- Locks a folding drone arm for flight. It is tightened and taken right off by hand.
- It runs up an M4 screw that hangs 9 mm below an aluminium plate and bears on the plate around a 4.2 mm hole with a 0.3 mm chamfer.
- Tightening torque: 0.5 N·m with the fingers, no tool.
- Once slack, it must spin freely off the thread.
- At two of the six places a leg slopes in underneath. Its edge is 9.6 mm from the screw's axis at 24 mm below the plate and 7 mm from it at 28 mm. The knob must clear it while it drops 9 mm to come off.
- It is laid down on grass while the arms are folded, so it must be easy to see.
- 12,000 a year.

Fingers can give 0.5 N·m on a 16 mm head: that is about 31 N on each side. Eight flutes, 0.9 mm deep, stop them slipping.

An 8 mm barrel, 12.5 mm long, holds the head away from the plate so that there is room to grip. The whole knob is 19 mm long, and its end is domed to pass the leg as it comes off.

The first 2 mm of the bore are plain, 4.2 mm wide and countersunk, so the knob finds the screw before the thread starts. The M4 thread then runs to 11 mm deep. The screw reaches 9 mm, which leaves 7 mm in thread and room beyond its tip. The thread is plain, without a locking feature, so it spins off.

The knob is turned from 6061-T6 bar, the flutes are milled, and red anodising makes it easy to find in grass.

The model, in CadQuery:

```python
"""Thumb knob. Bears on z = 0, head up; drilled through and tapped M4."""

import cadquery as cq

M4_CLEAR = 4.2
KNOB_D, KNOB_H, KNOB_RIM, KNOB_DOME, KNOB_CROWN_D, KNOB_DOME_R = 16, 19, 4, 2.5, 5.5, 13
BARREL_D, BARREL_FILLET = 8, 0.5
KNOB_THREAD_L, KNOB_PILOT_L = 11, 2  # a plain mouth finds the screw before the thread starts
KNOB_SINK_D = 5
FLUTES, FLUTE_D, FLUTE_DEPTH = 8, 5, 0.9
M4 = 4
M4_CORE = 3.3
EDGE = 0.3  # chamfer on turned edges
KNOB_BARREL_L = KNOB_H - KNOB_DOME - KNOB_RIM
FLUTE_R = KNOB_D / 2 + FLUTE_D / 2 - FLUTE_DEPTH  # circle of the flutes' centres

r, barrel = KNOB_D / 2, BARREL_D / 2
knob = (
    cq.Workplane("XZ")
    .moveTo(0, KNOB_H)
    .lineTo(KNOB_CROWN_D / 2, KNOB_H)
    .radiusArc((r, KNOB_H - KNOB_DOME), KNOB_DOME_R)
    .lineTo(r, KNOB_BARREL_L + EDGE)
    .lineTo(r - EDGE, KNOB_BARREL_L)
    .lineTo(barrel + BARREL_FILLET, KNOB_BARREL_L)
    .radiusArc((barrel, KNOB_BARREL_L - BARREL_FILLET), -BARREL_FILLET)
    .lineTo(barrel, EDGE)
    .lineTo(barrel - EDGE, 0)
    .lineTo(0, 0)
    .close()
    .revolve(360, (0, 0, 0), (0, 1, 0))
)
knob = knob.faces(">Z").workplane().polarArray(FLUTE_R, 0, 360, FLUTES).hole(FLUTE_D)
knob = knob.faces(">Z").workplane().cskHole(M4_CORE, KNOB_SINK_D, 90)
knob = knob.faces("<Z").workplane().circle(M4 / 2).cutBlind(-KNOB_THREAD_L)
knob = knob.faces("<Z").workplane().cskHole(M4_CLEAR, M4_CLEAR + 2 * EDGE, 90, depth=KNOB_PILOT_L)

result = knob
```
